One gear, used at three places in each gearbox of a small robot, slows the motion by 2.1 from its driver and passes it on. It spins on a fixed hardened pin 1.98 mm across. Teeth throughout are module 0.4, 20 degrees, on 6.24 mm centres.

From the face that goes onto the pin first: the driver has 10 teeth with shift +0.4, and covers 0 to 1.4 mm. The driven wheel has 21 teeth with shift −0.3; it starts at 2.3 mm and in the last stage reaches 4.7. At the tightest place the next part on the pin starts at 4.8; it rubs on this one's end. At one place the housing wall is 4.67 mm from the pin's axis.

The worst stage passes 57 N mm and puts 28 N on the driven wheel's teeth. Greased; up to 4,500 rpm; 12,000 a year.

It needs 21 teeth to meet the driver and 10 to drive the next wheel, with shifts of −0.3 and +0.4 to suit the centres. The larger gear is 8.96 mm across, which leaves 0.19 mm to the wall.

Only 0.66 mm of metal lies between the small gear's roots and the 2 mm bore. Pressing two gears together would squeeze that running bore, and a hob couldn't run out where the small teeth meet the wheel. So it is one piece, metal injection moulded in 42CrMo4. The bore is reamed with the part centred on its teeth, then the part is hardened for the 28 N load.

The wheel is 1.4 mm wide, and the small teeth run from there to 4.6 mm. A plain end 3.2 mm across and 0.2 mm long takes the rubbing, so the teeth don't. The teeth there are bevelled 0.3 mm to help assembly.

CAD program (CadQuery, mm):

```python
"""Cluster gear. Wheel and pinion in one piece. Origin: the wheel's back, which goes onto the pin first."""

from math import acos, atan, cos, degrees, hypot, pi, radians, sin, tan
import cadquery as cq

LEAD_IN = 0.3
EDGE = 0.1
PIN_HOLE = 2
MODULE, PRESSURE_ANGLE, BACKLASH, ROOT_FILLET = 0.4, 20, 0.015, 0.1  # BACKLASH comes off each gear
PINION_TEETH = 10
PINION_SHIFT = 0.4
WHEEL_TEETH = 21
WHEEL_SHIFT = -0.3
LAYER = 2.4
WHEEL_W = 1.4
TIP_D = 3.2
TIP_L = 0.2
PINION_TIP = MODULE * (PINION_TEETH + 2 + 2 * PINION_SHIFT)
CLUSTER_L = 2 * LAYER


def polar(radius, angle):
    return radius * cos(radians(angle)), radius * sin(radians(angle))


def half_section(points):
    """The (radius, z) outline of a round piece, as a sketch to revolve about Z."""
    return cq.Workplane("XZ").polyline(points).close()


def spur_gear(teeth, shift, width):
    """An involute spur gear with a tooth on +X."""
    pitch_r = MODULE * teeth / 2
    base_r, tip_r, root_r = pitch_r * cos(radians(PRESSURE_ANGLE)), pitch_r + MODULE * (1 + shift), pitch_r - MODULE * (1.25 - shift)
    thickness = MODULE * (pi / 2 + 2 * shift * tan(radians(PRESSURE_ANGLE))) - BACKLASH

    def involute(roll):
        return roll - atan(roll)

    foot = degrees(thickness / 2 / pitch_r + involute(tan(radians(PRESSURE_ANGLE))))
    rolls = [tan(acos(base_r / tip_r)) * part for part in (0, 0.4, 0.6, 0.8, 1)]
    flank = [(base_r * hypot(1, roll), foot - degrees(involute(roll))) for roll in rolls]
    step = 360 / teeth

    outline = cq.Workplane("XY").moveTo(*polar(root_r, -foot))
    for middle in (k * step for k in range(teeth)):
        rising = [polar(r, middle - half) for r, half in flank]
        falling = [polar(r, middle + half) for r, half in reversed(flank)]
        outline = (
            outline.lineTo(*rising[0])
            .spline(rising[1:], includeCurrent=True)
            .threePointArc(polar(tip_r, middle), falling[0])
            .spline(falling[1:], includeCurrent=True)
            .lineTo(*polar(root_r, middle + foot))
            .threePointArc(polar(root_r, middle + step / 2), polar(root_r, middle + step - foot))
        )
    return (
        outline.close()
        .extrude(width)
        .edges("|Z")
        .filter(lambda e: hypot(e.Center().x, e.Center().y) < root_r + 0.01)
        .fillet(ROOT_FILLET)
    )


def tooth_end_chamfer(tip_d, z, way):
    """The sketch that, revolved, bevels the teeth of a gear on its face at z, which looks that way along Z."""
    r = tip_d / 2
    return half_section([(r - LEAD_IN, z), (r + LEAD_IN, z), (r + LEAD_IN, z - 2 * way * LEAD_IN)])


r, teeth_end = PIN_HOLE / 2, CLUSTER_L - TIP_L
pinion = spur_gear(PINION_TEETH, PINION_SHIFT, teeth_end).cut(
    tooth_end_chamfer(PINION_TIP, teeth_end, 1).revolve(360, (0, 0), (0, 1))
)
bore = half_section(
    [(0, 0), (r + LEAD_IN, 0), (r, LEAD_IN), (r, CLUSTER_L - EDGE), (r + EDGE, CLUSTER_L), (0, CLUSTER_L)]
).revolve(360, (0, 0), (0, 1))

result = (
    spur_gear(WHEEL_TEETH, WHEEL_SHIFT, WHEEL_W)
    .union(pinion)
    .union(cq.Workplane("XY").circle(TIP_D / 2).extrude(CLUSTER_L))
    .cut(bore)
)
```
